When the lid of a glass vacuum tank is taken off, four legs carry it on the bench so that the outlets under it stay at least 5 mm clear; these reach 24 mm below its underside, and customers' own tips may reach 40. Each leg meets the flat underside of the lid at an M5 stud standing 10 mm proud, and with the lid on the tank it hangs beside the glass, whose end face is 8 mm from the stud's axis and must not be touched; the lid's nearest edge is 9 mm away on the other side. A leg may take 30 N when fittings are pushed home on the standing lid, it meets spilt solvent, and 2,000 are made a year.

Black acetal rod is stiff, stands the solvents and cannot scratch the glass as steel might. The leg is turned from 10 mm rod whose skin stays as bought, so only the ends are worked.

A 10 mm diameter leaves 3 mm to the glass and 4 mm to the lid's edge. At 49 mm long, the leg keeps the longest tips 9 mm off the bench.

The top end is tapped M5, 11.5 mm deep in a 13 mm drilled hole, so the stud's 10 mm goes in fully and the leg's flat end seats on the lid. That leaves 2.5 mm of wall round the thread. The 30 N load is less than 1 MPa there. The foot has a 0.5 mm chamfer.

The part in OpenSCAD (millimetres):

```openscad
// Leg, drawn upside down: z = 0 is the end against the lid, and the foot points up.

$fn = 96;

BREAK = 0.5;  // chamfer of turned pieces
LEG_D = 10;
LEG_L = 49;
STUD_D = 5;
STUD_PITCH = 0.8;
STUD_TAP = 11.5;
STUD_DRILL = 13;
eps = 0.01;

// A cylinder on the z axis.
module rod(d, z0, z1) {
    translate([0, 0, z0])
        cylinder(d = d, h = z1 - z0);
}

// A blind tapped hole from z = 0 up.
module tapped(d, pitch, tap, drill) {
    rod(d, -eps, tap);
    rod(d - pitch, -eps, drill);
}

difference() {
    // rod with a chamfered foot
    hull() {
        rod(LEG_D, 0, LEG_L - BREAK);
        rod(LEG_D - 2 * BREAK, 0, LEG_L);
    }
    tapped(STUD_D, STUD_PITCH, STUD_TAP, STUD_DRILL);
}
```
